- The handle of a window operator, without its knob; pulled off for shipping or replacement.
- Datum: centre of the hub's lower face, on the spindle's axis, which rises 35° from level into the room.
- Spindle: 7.95 mm, with a groove of 6.1 mm floor diameter centred at 7 mm; from 10 to 16 mm an 18-tooth spline, module 0.4, 7.92 mm over its tips.
- Housing: leaves a 17.6 mm round space for the hub.
- Knob: turns on a pin with a 5.88 mm shank, which leaves 10 mm between its head and the knob's foot, end play included.
- Sill: level, 28 mm below the datum; a full turn must clear it.
- Turning the spindle takes 1.1 N m, with no more than 30 N at the knob. Only drawing the sash tight takes more, up to 3.4 N m. A hand that leans on the knob presses it straight down with 100 N.
- White, 50,000 a year.

A throw of 60 mm turns 1.1 N m into 18 N at the knob, and the 3.4 N m that draws the sash tight into 57 N. The sill then sets the height: the eye's top stands 67 mm above the hub's face, and its lowest point clears the sill by about 8 mm. At 50 mm it would strike by 2 mm. The arm therefore climbs steeply from the hub before it leans out.

This curved shape suits zinc die casting, parted on the middle plane, with rounded sections for draft and white powder coat. A 100 N lean on the knob bends the arm most when the crank points down: halfway out it puts 4.7 N m on a section 13.3 mm wide and 5.2 mm thick, with a modulus of 35 mm³. That is about 135 MPa, and die-cast zinc yields at about 210 MPa.

The 16.6 mm hub has an 8 mm reamed mouth, 10 mm deep, and a broached spline beyond it. Mouth and spline share the bending. The cored hole runs 5 mm past the spindle to hold the broach's chips. An M5 set screw at 7 mm stands in the spindle's groove, so the crank can't slide off. The eye is 9.5 mm long and reamed to 6 mm, which leaves the pin 0.12 mm of play and 0.5 mm endways.

The part in FreeCAD (millimetres):

```python
"""Crank."""

import FreeCAD as App
import Part
from FreeCAD import Vector
import math

PRESSURE = 20
SPINDLE_BORE = 8
LEAD_IN = 0.4
SPLINE_MODULE, SPLINE_TEETH, SPLINE_SHIFT, SPLINE_PLAY = 0.4, 18, -0.1, 0.03  # the 5/16 inch spline of casement cranks; play on each flank and tip
GROOVE_D = 6.1
DRAFT = 1
HUB_D = 16.6
HUB_L = 22.5
HUB_DOME = 0.8
CRANK_EDGE_R = 0.6
CRANK_R = 60
CRANK_EYE_D = 11
CRANK_EYE_L = 9.5
CRANK_EYE_TOP = 67
CRANK_CROWN = 0.6
CRANK_GUIDES = [  # Bezier controls of its arm, from hub to eye: radius and height of underside and of back, width, depth of the round belly
    (7.9, 5, -0.9, 5, 15.6, 7.3),
    (7.8, 21.5, -3, 25, 16.8, 5),
    (9.2, 24, 5, 27.5, 16.2, 1.6),
    (24, 34.5, 21, 39, 14, 2.4),
    (CRANK_R, 62.5, 57.5, 66, 9.8, 2)]
SCREW_D = 5
SCREW_Z = 7
SOCKET_L, MOUTH_L, CHIP_ROOM = 16, 10, 5  # the room past the spindle holds over three times what the broach cuts
PILOT_D, PILOT_L = 6.7, 18.8  # drilled to the spline's crests, so that the broach cuts only the grooves
CRANK_EYE_BORE = 6


def polar(r, angle):
    return Vector(r * math.cos(math.radians(angle)), r * math.sin(math.radians(angle)), 0)


def drill_point(d):
    return d / 2 / math.tan(math.radians(59))


def revolved(profile):
    """A round body from its (radius, z) corners."""
    corners = [Vector(r, 0, z) for r, z in profile]
    outline = Part.makePolygon(corners + corners[:1])
    return Part.Face(outline).revolve(Vector(0, 0, 0), Vector(0, 0, 1), 360)


def round_rims(body, d):
    """Fillet the full circles of diameter d, the only edges that long."""
    return body.makeFillet(CRANK_EDGE_R, [edge for edge in body.Edges if edge.Length > 3 * d])


def domed(d, length, dome):
    """The hub: a cylinder with a domed top and rounded rims."""
    r = d / 2
    dome_r = (r**2 + dome**2) / (2 * dome)
    base, corner = Vector(0, 0, 0), Vector(r, 0, 0)
    rim, top = Vector(r, 0, length), Vector(0, 0, length + dome)
    on_dome = Vector(r / 2, 0, length + dome - dome_r + math.sqrt(dome_r**2 - r**2 / 4))
    outline = Part.Wire([
        Part.LineSegment(base, corner).toShape(),
        Part.LineSegment(corner, rim).toShape(),
        Part.Arc(rim, on_dome, top).toShape(),
        Part.LineSegment(top, base).toShape(),
    ])
    return round_rims(Part.Face(outline).revolve(Vector(0, 0, 0), Vector(0, 0, 1), 360), d)


def spline(points):
    curve = Part.BSplineCurve()
    curve.interpolate(points)
    return curve.toShape()


def toothed(module, teeth, shift, backlash=0, addendum=1, dedendum=1.25):
    """The outline of a wheel with involute teeth, one of them on +x."""
    pitch_r, step = module * teeth / 2, 360 / teeth
    tip, root = pitch_r + (shift + addendum) * module, pitch_r + (shift - dedendum) * module
    alpha = math.radians(PRESSURE)
    at_pitch = (math.pi / 2 + 2 * shift * math.tan(alpha)) / teeth - backlash / 2 / pitch_r

    def half_tooth(r):
        here = math.acos(min(pitch_r * math.cos(alpha) / r, 1))
        return math.degrees(at_pitch + math.tan(alpha) - alpha - math.tan(here) + here)

    radii = [root + (tip - root) * i / 4 for i in range(5)]
    wheel = []
    for i in range(teeth):
        rise, fall = [[polar(r, i * step + side * half_tooth(r)) for r in radii] for side in (-1, 1)]
        wheel += [
            spline(rise),
            Part.Arc(rise[-1], polar(tip, i * step), fall[-1]).toShape(),
            spline(fall[::-1]),
            Part.Arc(fall[0], polar(root, (i + 0.5) * step), polar(root, (i + 1) * step - half_tooth(root))).toShape(),
        ]
    return Part.Wire(wheel)


def crank_body():
    hub = domed(HUB_D, HUB_L, HUB_DOME)
    sections = []
    for t in [i / 12 for i in range(13)]:
        weights = [math.comb(4, i) * t**i * (1 - t) ** (4 - i) for i in range(5)]
        x0, z0, x1, z1, width, belly = [sum(w * size for w, size in zip(weights, sizes)) for sizes in zip(*CRANK_GUIDES)]
        edge = math.hypot(x1 - x0, z1 - z0) - CRANK_CROWN
        underside = Vector(x0, 0, z0)
        up = Vector(x1 - x0, 0, z1 - z0)
        up.normalize()
        outline = [
            (-width / 2, edge),
            (0, edge + CRANK_CROWN),
            (width / 2, edge),
            (width / 2, belly),
            (0, 0),
            (-width / 2, belly),
        ]
        p = [underside + Vector(0, y, 0) + up * height for y, height in outline]
        sections.append(Part.Wire([
            Part.Arc(p[0], p[1], p[2]).toShape(),
            Part.LineSegment(p[2], p[3]).toShape(),
            Part.Arc(p[3], p[4], p[5]).toShape(),
            Part.LineSegment(p[5], p[0]).toShape(),
        ]))
    arm = Part.makeLoft(sections, True, False, False, 8)
    eye = Part.makeCylinder(CRANK_EYE_D / 2, CRANK_EYE_L, Vector(CRANK_R, 0, CRANK_EYE_TOP - CRANK_EYE_L))
    return hub.fuse(arm).fuse(round_rims(eye, CRANK_EYE_D))


def socket_core():
    """The cast hole in the hub; its end takes the broach's chips"""
    r, depth = GROOVE_D / 2, SOCKET_L + CHIP_ROOM
    core = Part.makeCone(r + depth * math.tan(math.radians(DRAFT)), r, depth)
    return core.makeFillet(0.5, [edge for edge in core.Edges if edge.CenterOfMass.z > depth - 0.01])


def socket_spline():
    outline = toothed(SPLINE_MODULE, SPLINE_TEETH, SPLINE_SHIFT, -2 * SPLINE_PLAY, 1 + SPLINE_PLAY / SPLINE_MODULE, 0.5)
    return (
        Part.Face(outline)
        .extrude(Vector(0, 0, SOCKET_L + 0.3 - MOUTH_L))
        .rotated(Vector(0, 0, 0), Vector(0, 0, 1), 90)
        .translated(Vector(0, 0, MOUTH_L))
    )


def crank_socket():
    """The reamed mouth fits the spindle and the broached spline its teeth; together they take the bending"""
    r = SPINDLE_BORE / 2
    reamed = revolved([(0, 0), (r + LEAD_IN, 0), (r, LEAD_IN), (r, MOUTH_L), (0, MOUTH_L + drill_point(SPINDLE_BORE))])
    pilot = revolved([(0, 0), (PILOT_D / 2, 0), (PILOT_D / 2, PILOT_L), (0, PILOT_L + drill_point(PILOT_D))])
    return socket_spline().fuse(socket_core()).fuse(pilot).fuse(reamed)


body, socket = crank_body(), crank_socket()
eye_bore = Part.makeCylinder(CRANK_EYE_BORE / 2, CRANK_EYE_L, Vector(CRANK_R, 0, CRANK_EYE_TOP - CRANK_EYE_L))
screw_hole = Part.makeCylinder(SCREW_D / 2, HUB_D, Vector(0, 0, SCREW_Z), Vector(0, -1, 0))

result = body.cut(socket).cut(eye_bore).cut(screw_hole)
Part.show(result)
```
